An ultrasonic disc makes mist from under a bath of hypochlorous acid water. We need the piece that holds the disc and keeps the liquid off its back, where the leads are soldered. Two go in each machine, so 600 a year.

The disc is 20 mm in diameter and 1.3 mm thick, and vibrates at 1.65 MHz. The inner 12 mm of its face does the work and must stay free.

The seat is a round pocket, open downward. Its diameter is 23.2 mm at the mouth and 22.8 mm at the roof. On the axis the roof is 9 mm above the mouth, and it slopes at 6°. The roof is a ledge 2 mm thick, and a hole through it, 17.5 mm wide at the pocket, opens into the bath. The disc must lie parallel to that roof and within 2 mm of it, so that little liquid stays on it. A flat steel plate with a 15.5 mm hole closes the mouth and presses upward. Discs wear out and are changed on a bench.

One rubber ring can grip the disc's edge, seal against the roof and bear on the plate. FKM is chosen because it resists the chlorine in the liquid.

The ring is 23 mm in diameter, so the pocket's narrow end nips it by 0.2 mm and it stays put while the plate goes on. On its axis it is 10.6 mm high in a 9 mm pocket: the plate squeezes it by 1.6 mm, or 15 %.

Its top is cut at the roof's 6°, so it seats in only one position and sets the disc's slope by itself. The disc sits in an inner groove of its own size, 20 × 1.3 mm, parallel to that top and 1.8 mm under it. The 17.5 mm bore overlaps the disc's edge by 1.25 mm all round and leaves the working 12 mm clear; below, it lets the leads out.

The slanted groove is an undercut, but the moulded rubber stretches off its core, and a worn disc is changed the same way.

The part in CadQuery (millimetres):

```python
"""Disc seal."""

import cadquery as cq

DISC_D, DISC_T, DISC_TILT, DISC_DOWN = 20, 1.3, 6, 3
SEAL_D, SEAL_BORE, SEAL_H = 23, 17.5, 10.6
SEAT_H = 9
SEAT_LEDGE = 2
SQUEEZE = (SEAL_H - SEAT_H) / 2

above_slope = (
    cq.Workplane("XY")
    .circle(SEAL_D)
    .extrude(2 * SEAL_H)
    .rotate((0, 0, 0), (1, 0, 0), -DISC_TILT)
)

disc_in_seal = (
    cq.Workplane("XY")
    .circle(DISC_D / 2)
    .extrude(-DISC_T)
    .rotate((0, 0, 0), (1, 0, 0), -DISC_TILT)
    .translate((0, 0, SEAT_LEDGE - DISC_DOWN - SQUEEZE))
)

seal = (
    cq.Workplane("XY", origin=(0, 0, -SEAL_H))
    .circle(SEAL_D / 2)
    .circle(SEAL_BORE / 2)
    .extrude(2 * SEAL_H)
    .cut(above_slope)
    .cut(disc_in_seal)
)

result = seal
```
